- Carries one side edge of a robot cell's work table; 120 needed yearly.
- Fits between two posts 706 mm apart, its top level with theirs. The posts have slots (8.2 wide, lips 4.5 thick) for the heads of M8 button-head screws.
- The table, 12 thick, lies on top. It has blind M6 threads, 9.2 deep, in its underside at 170 to each side of the rail's middle. Nothing may show on the work surface.
- A gusset sits under each end, with an M8 screw 24 from the post.
- A cover sheet is held by one M5 screw at the middle of the outer face.
- Worst load: 1,000 N of fixtures, all over the middle of this rail.
- Some coolant may drip from above.

The table must be pulled down from below, through the rail. I take slotted 40 x 40 profile in 6063-T6, whose slots also hold the gusset and sheet nuts, and saw it to 706. Both ends are tapped M8, 22 deep, for the screws that hook into the posts.

At ±170 an 11 mm bore opens the lower slot's lips, and a 6.6 hole continues through. The 10 mm head of an M6 x 35 then sits on the slot's floor, inside the profile. The screw passes 27.3 of rail and enters the table by 7.7, short of the 9.2 of thread.

With 1,000 N at mid-span and hinged ends, the rail bends 0.9 mm at 31 MPa (176,500 N mm over 5,670 mm³). Fully clamped ends would cut the sag to a quarter; the gussets bring it part of the way.

The part in CadQuery (millimetres):

```python
"""Table depth rail. It runs along z, with one end on z = 0 and its middle at z = 353; the table lies on its +y face."""

import cadquery as cq

PROFILE, PROFILE_R, CORE_D = 40, 4, 6.8  # slotted profile, series 40, slot 8
SLOT_W, SLOT_LIP, SLOT_ROOM, SLOT_WING, SLOT_FLOOR_W, SLOT_DEPTH = 8.2, 4.5, 20.4, 7.7, 10, 12.7
CORNER_VOID, CORNER_VOID_AT = 5, 15
END_TAP = 22
HALF = PROFILE / 2
DEPTH_RAIL = 706
TABLE_SCREWS_Y = (-170, 170)
TABLE_SCREW_BORE = 11
CLEAR = {2.5: 2.9, 3: 3.4, 4: 4.5, 5: 5.5, 6: 6.6, 8: 9}  # clearance holes, ISO 273


def slot_points():
    """One slot of the profile, in the face y = HALF, from +x to -x."""
    half = [(SLOT_W / 2, HALF), (SLOT_W / 2, HALF - SLOT_LIP), (SLOT_ROOM / 2, HALF - SLOT_LIP), (SLOT_ROOM / 2, HALF - SLOT_WING), (SLOT_FLOOR_W / 2, HALF - SLOT_DEPTH)]
    return half + [(-x, y) for x, y in reversed(half)]


def profile_bar(length):
    """Slotted profile, 40 x 40."""
    bar = cq.Workplane("XY").rect(PROFILE, PROFILE).extrude(length).edges("|Z").fillet(PROFILE_R)
    slot = cq.Workplane("XY").polyline(slot_points()).close().extrude(length)
    for turn in (0, 90, 180, 270):
        bar = bar.cut(slot.rotate((0, 0, 0), (0, 0, 1), turn))
    corner_voids = (
        cq.Workplane("XY")
        .rarray(2 * CORNER_VOID_AT, 2 * CORNER_VOID_AT, 2, 2)
        .rect(CORNER_VOID, CORNER_VOID)
        .extrude(length)
        .edges("|Z")
        .fillet(1)
    )
    core = cq.Workplane("XY").circle(CORE_D / 2).extrude(length)
    return bar.cut(corner_voids).cut(core)


bar = profile_bar(DEPTH_RAIL)
bar = bar.faces(">Z").workplane(origin=(0, 0, DEPTH_RAIL)).hole(8, END_TAP)
bar = bar.faces("<Z").workplane(origin=(0, 0, 0)).hole(8, END_TAP)

# table screws, put in from the -y face
bar = (
    bar.copyWorkplane(cq.Workplane("XZ", origin=(0, -HALF, DEPTH_RAIL / 2)))
    .pushPoints([(0, p) for p in TABLE_SCREWS_Y])
    .cboreHole(CLEAR[6], TABLE_SCREW_BORE, SLOT_LIP + 1)
)

result = bar
```
